- Body-side half of a drone arm's fold joint. Datum: joint face on the arm's axis; sizes run inboard.
- A 40 mm carbon tube enters from inboard and ends at 22 mm.
- The arm's tongue, 11 mm thick with a 2 mm rubber washer on each side, turns on an upright 6 x 28 mm pin, 15 mm to the right looking outboard. Washers are squeezed by a fifth.
- The arm folds 128 degrees to that side and stops there; the tongue's face is relieved 19 degrees.
- A sliding lock sleeve, bore 48.1 mm, pulls on a shoulder at 33 mm. Its 44.2 mm lip then slides 50 mm inboard. An O-ring of 1.5 mm cord, groove floor 46.7 mm, sits at 43 mm when locked; squeeze it a tenth there, and free it further in.
- Leads and hose need a 24 mm way, 4.6 mm left.
- Lift: 132 N, 364 mm outboard.
- Rain, pesticide mist.
- 400 a year.

Nearly every interface is round, so the fork is turned from 6061-T6, then milled for the hinge and anodised to keep the carbon tube off bare metal.

The tube is glued in a 40.3 mm bore about 56 mm long, with a hole for a 5 mm cross pin at 64 mm. There the lift makes 132 × 0.428 = 56 N m. The 43.4 mm stub sees 32 MPa at that hole if the tube carries nothing.

The sleeve runs on 48 mm bands, with a 44 mm waist between them to save mass. Its ring meets a 44 mm land near the shoulder and comes free on the thinner stub.

The slot is 14.2 mm wide, which squeezes each washer to 1.6 mm. The pin is pressed into both ears, which are turned to 48 mm so that the sleeve passes over them. The face slopes back 33 degrees, so that 33 + 19 leaves exactly 128 degrees of fold before the two faces meet. The waist starts 14 mm from the joint face, just clear of this stop, so that about 64 mm² of it meets the tongue, centred 13.7 mm from the pin. A 30 N push on the folded arm, 364 mm out, loads it with 30 × 364 / 13.7 = 800 N, or some 12 MPa, and 6061-T6 yields at about 276 MPa. A waist that started at 7 mm would leave only about 1.3 mm², 12.7 mm from the pin, and the same push would load that with 860 N, or some 660 MPa.

The part in FreeCAD (millimetres):

```python
"""Side fork."""

import math
import FreeCAD as App
import Part
from FreeCAD import Vector

BOND_D = 40.3
CROSS_PIN_HOLE = 5.1
PIN_V, PIN_D, PIN_L, KNUCKLE_R, KNUCKLE_BLEND = -15, 6, 28, 6.5, 5.2
SLOT_W = 14.2
CUT_BACK = 10.5
SPOT_D = 8
PIN_PRESS = PIN_D - 0.02
WAY_D = 24
WAY_V = 4.6
WAY_L = 12.5
SIDE_FOLD = 128
TONGUE_RELIEF = 19
LOCK_D = 50
GUIDE_D, STUB_D, HOLLOW_D, LOCK_SHOULDER = 48, 43.4, 36, -33
RING = (44, 1.5)
FORK_SEAT = -22
FORK_WAIST = (44, -27, -14)  # it ends short of the sloping face that stops the folded arm
FORK_OUT = [(42.6, -78), (STUB_D, -77.6), (STUB_D, -52), (RING[0], -50), (RING[0], LOCK_SHOULDER), (47.4, LOCK_SHOULDER), (GUIDE_D, LOCK_SHOULDER + 0.3), (GUIDE_D, KNUCKLE_R)]
FORK_IN = [(41.1, -78), (BOND_D, -77.6), (BOND_D, FORK_SEAT), (HOLLOW_D, FORK_SEAT), (HOLLOW_D, -WAY_L), (0, -WAY_L)]
FORK_PIN_U = -64
X, Z = Vector(1, 0, 0), Vector(0, 0, 1)


def tan(degrees):
    return math.tan(math.radians(degrees))


def half_section(outside, inside):
    """The half section of a round piece, from profiles of (diameter, position) that run the same way."""
    if inside[-1][0] == 0 and inside[-1][1] != outside[-1][1]:
        inside = [*inside, (0, outside[-1][1])]
    points = [Vector(u, d / 2, 0) for d, u in [*outside, *inside[::-1]]]
    return Part.Face(Part.makePolygon([*points, points[0]]))


def knuckle_outline(side, relief):
    """A hinge half seen along its pin: side -1 is the fork. The sloping relief is the stop of the folded arm."""
    far = 100
    pin = Vector(0, PIN_V, 0)
    c, s = math.cos(math.radians(relief)), math.sin(math.radians(relief))
    upright, slope = Vector(0, 1, 0), Vector(side * c, -s, 0)
    reach = math.sqrt((KNUCKLE_R + KNUCKLE_BLEND) ** 2 - KNUCKLE_BLEND ** 2)

    def blend(along, away):
        """Start, middle and end of the blend from a straight flank to the knuckle."""
        start = pin + along * reach
        centre = start + away * KNUCKLE_BLEND
        ray = (centre - pin).normalize()
        middle = centre - (away + ray).normalize() * KNUCKLE_BLEND
        return start, middle, pin + ray * KNUCKLE_R

    low = blend(slope, Vector(-side * s, -c, 0))
    high = blend(upright, Vector(-side, 0, 0))
    tip = pin - (upright + slope).normalize() * KNUCKLE_R
    arcs = [Part.Arc(*low), Part.Arc(low[2], tip, high[2]), Part.Arc(*high[::-1])]
    flanks = Part.makePolygon([
        high[0],
        Vector(0, far / 2, 0),
        Vector(side * far, far / 2, 0),
        Vector(side * far, PIN_V - far * tan(relief), 0),
        low[0],
    ])
    return Part.Face(Part.Wire([arc.toShape() for arc in arcs] + flanks.Edges))


def fork_relief(fold):
    return 180 - fold - TONGUE_RELIEF


fold = SIDE_FOLD

waist, *ends = FORK_WAIST
part = half_section(FORK_OUT, FORK_IN).revolve(Vector(0, 0, 0), X, 360)
groove = half_section([(LOCK_D, u) for u in ends], [(waist, u) for u in ends])
part = part.cut(groove.revolve(Vector(0, 0, 0), X, 360))

outline = knuckle_outline(-1, fork_relief(fold)).translated(Vector(0, 0, -LOCK_D))
part = part.common(outline.extrude(Vector(0, 0, 2 * LOCK_D)))

part = part.cut(Part.makeCylinder(WAY_D / 2, 40, Vector(-20, WAY_V, 0), X))
part = part.cut(Part.makeBox(LOCK_D, LOCK_D, SLOT_W, Vector(-CUT_BACK, -LOCK_D, -SLOT_W / 2)))
part = part.cut(Part.makeCylinder(SPOT_D / 2, LOCK_D, Vector(0, PIN_V, PIN_L / 2), Z))
part = part.cut(Part.makeCylinder(PIN_PRESS / 2, 2 * LOCK_D, Vector(0, PIN_V, -LOCK_D), Z))
part = part.cut(Part.makeCylinder(CROSS_PIN_HOLE / 2, 2 * LOCK_D, Vector(FORK_PIN_U, 0, -LOCK_D), Z))

result = part.removeSplitter()
Part.show(result)
```
